The header cover of a load port has to come off while the port hangs on the wall, because it hides the upper wall bolts. Two of these parts, 185 either side of the centre, hang the cover from the top cap. Depth counts forward from the port plate, height down from the cap's underside.
- Top cap: 3 mm aluminium, reaching 29 forward. It stays on the port and can be reached from above.
- Header cover: 1.5 mm aluminium sheet, painted white, about 0.25 kg. Its inner face is 33.5 forward and its top edge 2 down. No fastener may show on its front.
- Neighbouring ports stand 35 away, so there is no access from the side.
- Room: 155 to 212 from the port's centre, and 30 down.
- 400 a year.

The lug stays with the cover and is released from above, which stays within reach. It is a small block of 6061, milled in a vise. This alloy can be TIG-welded to the cover's inside, so the front shows no screw, and both are painted together.

The block is 40 wide, 14 high and 33 deep, and ends 0.5 mm short of the port plate. One M3 countersunk screw comes down through the cap into a thread 8 mm deep, 13 mm from the plate. Behind the screw the block bears against the cap over another 12.5 mm, which keeps the cover's weight from tipping it forward.

The front 6.5 mm of the top is cut down by 4 mm. There the block lies 2 mm below the cover's upper edge, which leaves a ledge for the weld.

The part in build123d (millimetres):

```python
"""Header lug. Hangs the header cover under the top cap, so that it comes off with the port on the wall and lets a key at the upper wall bolts."""

from build123d import *

SHEET = 1.5
SEAM = 0.5  # between a cover and its neighbour
PITCH = {2.5: 0.45, 3: 0.5, 4: 0.7, 5: 0.8, 6: 1, 8: 1.25, 10: 1.5}


def both(v, about=0):
    return about - v, about + v


POST_D = 35
CAP_SCREW_Y = -13
HEADER_RETURN = 8
CUT = Mode.SUBTRACT
FROM_FOOT = (Align.CENTER, Align.CENTER, Align.MIN)
WAY = {"+x": (1, 0, 0), "-x": (-1, 0, 0), "+y": (0, 1, 0), "-y": (0, -1, 0), "+z": (0, 0, 1), "-z": (0, 0, -1)}


def block(x0, x1, y0, y1, z0, z1, mode=Mode.ADD):
    with Locations((x0, y0, z0)):
        Box(x1 - x0, y1 - y0, z1 - z0, align=Align.MIN, mode=mode)


def rod(d, points, way, length, mode=Mode.ADD):
    with Locations(*[Plane(p, z_dir=WAY.get(way, way)) for p in points]):
        Cylinder(d / 2, length, align=FROM_FOOT, mode=mode)


def drill(d, points, way, depth):
    rod(d, points, way, depth, CUT)


def tap(m, points, way, depth):
    """Blind M threads; the core hole goes two pitches deeper."""
    drill(m - PITCH[m], points, way, depth + 2 * PITCH[m])
    drill(m, points, way, depth)


width, height, step_y, step_h, front = 40, 14, HEADER_RETURN - POST_D, 4, SHEET - POST_D
with BuildPart() as p:
    block(*both(width / 2), front, -SEAM, -height, 0)
    block(*both(width / 2), front, step_y, -step_h, 0, CUT)
    tap(3, [(0, CAP_SCREW_Y, 0)], "-z", depth=8)

result = p.part
```
